A cable chain, 56 mm wide and 28 mm high, rolls out along the rear step of a gantry's beam and needs a smooth bed that also keeps it from sliding off. Take x from the beam's middle and y from the foot of the upright wall in front of the step, which is 70 mm deep and ends at x 617. The chain runs along y 36, is screwed down through x -44, y 19 and 53, and reaches x 570 at most. The step has further M4 threads at y 36, x -520, -280 and 595, and an earth screw at x -490, y 25. Another part covers the step left of x -555. The beam jumps sideways at 1.6 g, the chain with its cables weighs 0.7 kg, and this part may weigh 2 kg; 30 a year.

When the beam jumps, the chain pushes sideways with 0.7 × 15.7 = 11 N. In front the beam's wall holds it; at the back I need a lip. So the tray is one sheet with one bend, laser-cut and folded, which suits 30 a year.

I use 2 mm DC01 steel: cheap, easily bent at 2 mm inside radius, and hard enough under a rolling chain once powder-coated. At about 1.5 kg it stays within its allowance.

The lip stands just behind the step, so the full 70 mm stays free, with 8 mm in front of the chain and 6 mm behind. It rises 12 mm above the tray's floor, a little under half the chain's height. The front edge keeps 2 mm off the wall.

The tray runs from x -550 to the beam's end, 5 mm clear of its neighbour. All its holes are 4.5 mm. The chain's own screws clamp it too, and the one at x 595 lies beyond the chain's reach.

The earth screw clamps a wire's ring terminal onto the tray, and powder all over would insulate it. So before coating, the sheet is masked round the hole at x -490, y 25: 12 mm across on top, for the terminal, and 40 mm across underneath. The coat, some 0.08 mm thick, holds the tray off the step, and 2 kN from the screw would bend the sheet only 0.01 mm across a 12 mm patch; across 40 mm it bends 0.10 mm and meets the step. A smear of contact grease keeps the bare steel from rusting. The step is anodised, which insulates too, so I ask the beam's designer for bare metal 12 mm across round that thread.

The model, in CadQuery:

```python
"""X tray. y 0 lies 10 mm behind the foot of the beam's wall, so y here is the brief's less 10; z 0 is the top of the step."""

import cadquery as cq


def row(count, pitch, middle=0):
    return [middle + (k - (count - 1) / 2) * pitch for k in range(count)]


CLEARANCE = {3: 3.4, 4: 4.5, 5: 5.5, 6: 6.6}
BEAM_L = 1234
BEAM_BACK = -10
LEDGE_BACK = 60
END_HOLE = 34
END_PITCH = {"Y": 76, "X": 34}
X_CHAIN_Y = 26
X_CHAIN_FIXED = -10
X_TRAY_FROM, X_TRAY_T, X_TRAY_LIP = -550, 2, 14
X_TRAY_BOLTS = [(x, X_CHAIN_Y) for x in (-520, -280, 595)]
X_TRAY_EARTH = (-490, 15)  # masked before coating: 12 across on top, 40 underneath


def end_holes(axis):
    return row(2, END_PITCH[axis])


X_END_BOLTS = [(X_CHAIN_FIXED - END_HOLE, X_CHAIN_Y + y) for y in end_holes("X")]

section = [
    (BEAM_BACK + 2, 0),
    (LEDGE_BACK + X_TRAY_T, 0),
    (LEDGE_BACK + X_TRAY_T, X_TRAY_LIP),
    (LEDGE_BACK, X_TRAY_LIP),
    (LEDGE_BACK, X_TRAY_T),
    (BEAM_BACK + 2, X_TRAY_T),
]
tray = (
    cq.Workplane("YZ", origin=(X_TRAY_FROM, 0, 0))
    .polyline(section)
    .close()
    .extrude(BEAM_L / 2 - X_TRAY_FROM)
)

# the bend, with an inside radius equal to the sheet's thickness
inside = ((X_TRAY_FROM + BEAM_L / 2) / 2, LEDGE_BACK, X_TRAY_T)
tray = tray.edges(cq.selectors.NearestToPointSelector(inside)).fillet(X_TRAY_T)
tray = tray.edges(">Y and <Z").fillet(2 * X_TRAY_T)

holes = (
    cq.Workplane("XY")
    .pushPoints(X_TRAY_BOLTS + X_END_BOLTS + [X_TRAY_EARTH])
    .circle(CLEARANCE[4] / 2)
    .extrude(X_TRAY_T)
)

result = tray.cut(holes)
```
